In a walking robot of 2 kg, this part straddles a servo and carries the next link. 28,000 are needed a year. Datum: the joint axis, midway between the servo's two discs.

- Discs, a driven horn and a free idler: 20 mm across, outer faces 51.5 mm apart once the part is screwed on (until then the idler can slide in by 0.5 mm), four screw holes for M2 on a 14 mm circle, one in line with the limb. An M3 screw with a 5.7 mm head sits at each centre and must be reachable when the part is on.
- Next link: flat face 23 mm from the axis, four M2 bolts on a 10 mm square. At some joints the square sits 10 mm off centre along the axis, toward the horn. At the shoulders the flat face is screwed to another servo's horn, whose centre screw must be reachable too.
- Inside: the corners of the case's head turn within a 14.1 mm radius. Its tail, 20 mm wide, reaches 30 mm from the axis and comes within 65° of the limb. Its lead passes within 20 mm of the axis.
- Loads: 1.67 N m at stall, also as a sideways moment on the flat face, and 20 N of weight. Frequent falls, indoors.

At 28,000 a year a progressive die is the right tool. The webs carry the strip while the ears are pierced, cut free and bent up. The material is 2 mm aluminium 5052-H32, which bends at a 2 mm radius, with a powder coat.

The ears stand 51.5 mm apart inside. The coat takes about 0.12 mm of that, so with the idler slid in 0.38 mm is left to put the part on. Their ends are rounded at 12 mm round the axis, so they sweep no more room as the joint turns. An 8 mm hole in each, and in the web, passes the centre screw's head and a driver.

The web's inner face is 21 mm from the axis, outside the lead, and its edge passes the case's tail by 4 mm. But bolt heads, nuts and bolt ends stand up to 2 mm further in, so where the lead crosses them it must lie within 19 mm of the axis. Bending is worst from the far ear, the idler's, when the bolts sit 10 mm off centre: a sideways moment of 1.67 N m puts 31 N on it, and the weight 6 N. Over 26.75 mm to the centre hole, where 16 x 2 mm is left, that is about 93 MPa, against a yield near 190. The stall torque enters through the horn's ear alone and twists the web, with a shear of 55 MPa in 24 x 2 mm, and of 70 MPa at the first bolts, where 19.2 x 2 mm is left. With the bolts centred, 41 N on that ear, over 21.75 mm to the same place, adds 70 MPa of bending. Together that is the worst case, about 140 MPa, and it holds. Two more rows of holes, 15 mm from the centre, give the 10 mm offset without a second part.

CAD program (CadQuery, mm):

```python
"""U bracket. The origin is the middle of the web's outer face; the joint axis runs along y at z = 23."""

import cadquery as cq

SHEET, BEND_R = 2, 2
SETBACK = SHEET + BEND_R
SCREW_HOLE = 2.2
BOLT_HOLE = 2.4
SPAN = 51.5  # over horn and idler, when the idler is screwed to its bracket
HORN_CIRCLE = 14
U_W, U_REACH, CENTRE_HOLE, GRID = 24, 23, 8, 10
U_LONG = SPAN + 2 * SHEET
WEB_HOLES = [(x * GRID / 2, y * GRID / 2) for x in (-1, 1) for y in (-1, 1)]


def web_pattern():
    """The square of four bolts round a centre hole that joins brackets to each other or to a horn."""
    return (
        cq.Workplane("XY")
        .circle(CENTRE_HOLE / 2)
        .pushPoints(WEB_HOLES)
        .circle(BOLT_HOLE / 2)
        .extrude(SHEET)
    )


# round-ended outline, with the outside of both bends
outer = (
    cq.Workplane("XZ")
    .moveTo(-U_W / 2, 0)
    .lineTo(U_W / 2, 0)
    .lineTo(U_W / 2, U_REACH)
    .threePointArc((0, U_REACH + U_W / 2), (-U_W / 2, U_REACH))
    .close()
    .extrude(U_LONG / 2, both=True)
    .edges("|X and <Z")
    .fillet(SETBACK)
)

# space between the flanges, with the inside of both bends
inner = (
    cq.Workplane("XY", origin=(0, 0, SHEET))
    .box(U_W, SPAN, U_REACH + U_W / 2, centered=(True, True, False))
    .edges("|X and <Z")
    .fillet(BEND_R)
)

grid_holes = (
    cq.Workplane("XY")
    .rarray(GRID, 3 * GRID, 2, 2)
    .circle(BOLT_HOLE / 2)
    .extrude(SHEET)
)

# centre hole and horn screws, through both flanges
flange_holes = (
    cq.Workplane("XZ", origin=(0, 0, U_REACH))
    .circle(CENTRE_HOLE / 2)
    .polarArray(HORN_CIRCLE / 2, 0, 360, 4)
    .circle(SCREW_HOLE / 2)
    .extrude(U_LONG, both=True)
)

result = outer.cut(inner).cut(web_pattern()).cut(grid_holes).cut(flange_holes)
```
